Holds a joint's drive at the end of a robot's link. One design must serve both elbow and wrist. Datum: joint axis z, link along +x, z = 0 at the motor's front face; sizes in mm.

- Motor: 42.3 square, corners cut by 4, back to z = −40. Reducer: same square, to z = 27, with two 5 mm bosses to z = 31 at (15.5, 15.5) and (−15.5, −15.5). M3 screws with 7 mm washers go in through the bosses from the front; at the other two corners the heads of its tie screws, 5.7 mm across, stand up to z = 28
- Link: 20 × 20 slotted profile, middle at z = 13, end at x = 38, M4 screws
- Turning cap: back face at z = 35.5, ±120° at most, stops 3° beyond. Its slot spans radii 16.2 to 24.4 and 290° at the elbow, 250° at the wrist, centred on +x with the joint straight. Its round boss, 32.2 mm across, reaches back to z = 26, onto the reducer's output, and turns with it
- Up to three 3 mm lines arrive beside the profile, in opposite corners at elbow and wrist. One goes to the motor's rear, up to two into the cap
- A home switch faces the cap near radius 20
- Torque 4.6 N·m; motor heat must escape
- 100 a year

To serve both joints, the drum has cable ducts in two opposite corners of its link socket; each joint uses one set. With these ducts inside, powder printing in PA12 is the practical way to make it.

The body is 65 mm across and 57 mm long, so the motor's last 14 mm stand out in the air. Inside, a round room of 30.5 mm radius clears the motor's corners at 27.2 mm, and a 3 mm line fits between. The wall there is 2 mm. Notches on both sides let air and cables through.

The drive enters from behind against a 4 mm end wall. Its bosses sit in reamed holes 43.8 mm apart: 4.6 N·m gives 105 N each, or 5 MPa. A 44° wide finger with a duct for two lines reaches into the cap's slot and is also the stop: 290 − 44 = 246°, which is ±123° at the elbow.

The profile sits 28 mm deep, held by recessed M4 screws on three sides.

CAD program (CadQuery, mm):

```python
"""Drum."""

import math
import cadquery as cq

MOTOR_SIDE = 42.3
MOTOR_CORNER = 4
MOTOR_HOLES = 31
UNIT_LENGTH = 27
MOUNT_BOSS_D = 5
HUB_SHOULDER_D = 32.2
LEAD_IN = 0.3
PRINT_PLAY = 0.2
POCKET = MOTOR_SIDE + 2 * PRINT_PLAY
SHELL_FACE_Z = 31
TIE_ROOM_D = 6.4
TIE_ROOM_H = 1.3
BOSS_PLAY = 0.6
HALL = (3, 4.1, 1.5)
HALL_BEND = 3
HALL_SOCKET = (3.2, 5.5, 7)
HALL_R = 20
DRUM_HALL_ANGLE = 77
ARM_FINGER = (24, 0, 22)
FINGER_TOP = 40.5
SOCKET, MOUTH_CHAMFER = 36, 2
DRUM_D, DRUM_LENGTH, DRUM_EDGE_R, DRUM_BLEND, DRUM_SCOOP_R, DRUM_MOUTH, DRUM_SCREW_X = 65, 57, 5, 20, 20, 66, 47
DRUM_FLOOR_X = 38
DRUM_ROOM_R, DRUM_ROOM_Z, DRUM_BAY, DRUM_NOTCH = 30.5, (-22, 6), (36, 30.6, 32), (8, 10)
SCREW_RECESS_D, SCREW_RECESS_H, SCREW_HOLE_D = 8, 4.5, 4.5
DRUM_BACK_Z = SHELL_FACE_Z - DRUM_LENGTH
DRUM_LINK_Z = SHELL_FACE_Z - SOCKET / 2
PROFILE = 20
LINE_PITCH = 3.1
DUCT_D = 3.6
BEND_R = 9
LANES = [(13.3, 7.4), (13.3, 10.5), (8, 13.3)]  # in one corner of a link, from its middle
FINGER_LINE_R = 20.6
FINGER_SLOPE = 0.27
COIL_Z = 39


def turned(outline, angle=360):
    """A solid of revolution about z from (radius, z) corners."""
    return cq.Workplane("XZ").polyline(outline).close().revolve(angle, (0, 0, 0), (0, 1, 0))


def motor_square(side=MOTOR_SIDE):
    return cq.Sketch().rect(side, side).vertices().chamfer(MOTOR_CORNER)


def lug(r0, r1, middle, half_angle, z0, z1):
    """Part of a ring about z."""
    ring = turned([(r0, z0), (r1, z0), (r1, z1), (r0, z1)], 2 * half_angle)
    return ring.rotate((0, 0, 0), (0, 0, 1), middle - half_angle)


def keyhole(d, mouth, blend):
    """Outline of a drum or cap with its socket."""
    r, half = d / 2, SOCKET / 2
    blend_x = math.sqrt((r + blend) ** 2 - (half + blend) ** 2)
    touch_x, touch_y = blend_x * r / (r + blend), (half + blend) * r / (r + blend)
    return (
        cq.Workplane("XY", origin=(0, 0, DRUM_BACK_Z))
        .moveTo(mouth, -half)
        .lineTo(mouth, half)
        .lineTo(blend_x, half)
        .tangentArcPoint((touch_x, touch_y), relative=False)
        .threePointArc((-r, 0), (touch_x, -touch_y))
        .tangentArcPoint((blend_x, -half), relative=False)
        .close()
    )


CORNER = MOTOR_HOLES / 2
MOUNT_CORNERS, TIE_CORNERS = [(CORNER, CORNER), (-CORNER, -CORNER)], [(-CORNER, CORNER), (CORNER, -CORNER)]
DRUM_SIDES = (0, 90, 270)

drum = keyhole(DRUM_D, DRUM_MOUTH, DRUM_BLEND).extrude(DRUM_LENGTH)
drum = drum.faces("|Z").edges("not >X").fillet(DRUM_EDGE_R)

scoop_x, scoop_z = DRUM_D / 2 + 0.2, SHELL_FACE_Z - SOCKET
scoop = (
    cq.Workplane("XZ")
    .moveTo(scoop_x, scoop_z - SOCKET)
    .lineTo(scoop_x + DRUM_MOUTH, scoop_z - SOCKET)
    .lineTo(scoop_x + DRUM_MOUTH, scoop_z)
    .lineTo(scoop_x + DRUM_SCOOP_R, scoop_z)
    .tangentArcPoint((scoop_x, scoop_z - DRUM_SCOOP_R), relative=False)
    .close()
    .revolve(360, (0, 0, 0), (0, 1, 0))
)
drum = drum.cut(scoop)
drum = drum.faces(">X").edges().chamfer(MOUTH_CHAMFER)

# motor pocket and its lead-in
back = cq.Workplane("XY", origin=(0, 0, DRUM_BACK_Z))
drum = drum.cut(back.placeSketch(motor_square(POCKET)).extrude(UNIT_LENGTH - DRUM_BACK_Z))
drum = drum.cut(back.placeSketch(motor_square(POCKET + 2 * LEAD_IN)).extrude(2 * LEAD_IN, taper=45))

# the pocket for a profile, its lead-in and its recessed screw holes
side, seat = PROFILE + 2 * PRINT_PLAY, SOCKET / 2 - SCREW_RECESS_H
mouth = cq.Workplane("ZY", origin=(DRUM_MOUTH, 0, DRUM_LINK_Z))
drum = drum.cut(mouth.rect(side, side).extrude(DRUM_MOUTH - DRUM_FLOOR_X))
drum = drum.cut(mouth.rect(side + 2 * LEAD_IN, side + 2 * LEAD_IN).extrude(LEAD_IN, taper=45))
hole = turned([(0, 0), (SCREW_HOLE_D / 2, 0), (SCREW_HOLE_D / 2, seat), (SCREW_RECESS_D / 2, seat), (SCREW_RECESS_D / 2, SOCKET), (0, SOCKET)])
for angle in DRUM_SIDES:
    drum = drum.cut(hole.rotate((0, 0, 0), (1, 0, 0), angle).translate((DRUM_SCREW_X, 0, DRUM_LINK_Z)))

# room round the motor, with a notch for air and cables on either side
drum = drum.cut(turned([(0, DRUM_ROOM_Z[0]), (DRUM_ROOM_R, DRUM_ROOM_Z[0]), (DRUM_ROOM_R, DRUM_ROOM_Z[1] - 4), (POCKET / 2 - 1, DRUM_ROOM_Z[1] + 4), (0, DRUM_ROOM_Z[1] + 4)]))
drum = drum.cut(back.rect(POCKET + DRUM_NOTCH[0], DRUM_NOTCH[1]).extrude(DRUM_ROOM_Z[0] - DRUM_BACK_Z))

# cable bay between the drive and the profile; the elbow takes the lower ducts, the wrist the upper
drum = drum.cut(cq.Workplane("XY").box(*DRUM_BAY, centered=(False, True, False)).translate((0, 0, UNIT_LENGTH - DRUM_BAY[2])))
lane_z = (LANES[0][1] + LANES[1][1]) / 2
lanes = (
    cq.Workplane("YZ", origin=(DRUM_BAY[0] - 3, 0, DRUM_LINK_Z))
    .pushPoints([(corner * LANES[0][0], corner * lane_z) for corner in (-1, 1)])
    .slot2D(LINE_PITCH + DUCT_D, DUCT_D, 90)
    .pushPoints([(corner * LANES[2][0], corner * LANES[2][1]) for corner in (-1, 1)])
    .circle(DUCT_D / 2)
    .extrude(DRUM_MOUTH - DRUM_BAY[0] + 3)
)
drum = drum.cut(lanes)

# finger, drive holes and Hall switch
drum = drum.union(lug(HUB_SHOULDER_D / 2 + BOSS_PLAY, *ARM_FINGER, SHELL_FACE_Z - 2, FINGER_TOP))

# from beside the drum's reducer, up through the finger
knee, start_z = COIL_Z - 2, UNIT_LENGTH - 2
start_x = FINGER_LINE_R + FINGER_SLOPE * (knee - start_z)
lean = math.atan(FINGER_SLOPE)
reach = BEND_R * math.tan(lean / 2)
path = (
    cq.Workplane("XZ")
    .moveTo(start_x, start_z)
    .lineTo(FINGER_LINE_R + reach * math.sin(lean), knee - reach * math.cos(lean))
    .tangentArcPoint((FINGER_LINE_R, knee + reach), relative=False)
    .lineTo(FINGER_LINE_R, FINGER_TOP)
)
duct = (
    cq.Workplane(cq.Plane(origin=(start_x, 0, start_z), xDir=(0, 1, 0), normal=(-FINGER_SLOPE, 0, 1)))
    .slot2D(LINE_PITCH + DUCT_D, DUCT_D)
    .sweep(path)
)
drum = drum.cut(duct)

# one hole for the output, two reamed ones for the drive's bosses, two for the heads of its tie screws
wall = cq.Workplane("XY", origin=(0, 0, UNIT_LENGTH))
drum = drum.cut(wall.circle(HUB_SHOULDER_D / 2 + BOSS_PLAY).extrude(SHELL_FACE_Z - UNIT_LENGTH))
drum = drum.cut(wall.pushPoints(MOUNT_CORNERS).circle(MOUNT_BOSS_D / 2).extrude(SHELL_FACE_Z - UNIT_LENGTH))
drum = drum.cut(wall.pushPoints(TIE_CORNERS).circle(TIE_ROOM_D / 2).extrude(TIE_ROOM_H))

# the seat of a Hall switch, and the groove for its legs, socket and lead
hall = cq.Workplane("XY", origin=(HALL_R / math.tan(math.radians(DRUM_HALL_ANGLE)), HALL_R, SHELL_FACE_Z))
drum = drum.cut(hall.rect(HALL[1] + 2 * PRINT_PLAY, HALL[0] + 2 * PRINT_PLAY).extrude(-HALL[2]))
drum = drum.cut(hall.center(0, HALL_BEND).rect(HALL_SOCKET[1] + 2 * PRINT_PLAY, HALL_SOCKET[0] + 2 * PRINT_PLAY).extrude(-SHELL_FACE_Z))

result = drum
```
